A carbon fibre propeller is held on a drone's motor by four small screws. Something must spread the pressure of their heads over the hub. Datum: hub's upper face, on the rotor's axis.

- The hub is 37 mm in diameter and has four 3.2 mm holes on a 21 mm circle.
- A centring pin of 5.96 mm stands 2 mm above the hub.
- The M3 cap screws have 5.5 mm heads.
- The joint passes 3 N m of peak torque by friction and holds 80 N of upward thrust.
- It turns at up to 5,500 rpm, so it must stay in balance.
- Users remove it whenever they change a propeller, outdoors.
- 1,800 a year are needed.

Friction has to carry 3 N m at the screws' radius of 10.5 mm, which is 286 N. At a friction coefficient of 0.2 the four screws must clamp with about 1,430 N, or 360 N each, plus 20 N each for thrust. M3 screws give that easily, but each head alone would press on only 16 mm² of laminate.

I put a 37 mm disc over the whole hub. At 2 mm it is flush with the centring pin. It is turned from 6061 and anodised, with a 1 mm chamfer round the upper edge.

The middle hole is 6 mm, so the pin centres the disc and keeps it in balance. Four 3.2 mm holes match the hub. Two more of that size lie opposite each other on a 28 mm circle.

The model, in build123d:

```python
"""Propeller plate."""

import math
from build123d import *

UP = (0, 0, 1)
BOTTOM_UP = (Align.CENTER, Align.CENTER, Align.MIN)
CLEAR = {2.5: 2.7, 3: 3.2, 4: 4.5, 5: 5.5}
HUB_D = 37
PROP_PCD = 21
PILOT_D = 6
PROP_PLATE_T = 2


def polar(r, angle):
    return r * math.cos(math.radians(angle)), r * math.sin(math.radians(angle))


def circle_of(pcd, count, start=45):
    return [polar(pcd / 2, start + 360 * k / count) for k in range(count)]


def level(spots, z):
    return [(x, y, z) for x, y in spots]


def drill(spots, way, d, depth):
    with Locations(*[Plane(origin=spot, z_dir=way) for spot in spots]):
        Cylinder(d / 2, depth, align=BOTTOM_UP, mode=Mode.SUBTRACT)


PLATE_SPARE_HOLES = circle_of(28, 2, 0)

with BuildPart() as piece:
    Cylinder(HUB_D / 2, PROP_PLATE_T, align=BOTTOM_UP)
    chamfer(piece.edges().sort_by(Axis.Z)[-1], 1)
    drill([(0, 0, 0)], UP, PILOT_D, PROP_PLATE_T)
    drill(level(circle_of(PROP_PCD, 4) + PLATE_SPARE_HOLES, 0), UP, CLEAR[3], PROP_PLATE_T)

result = piece.part
```
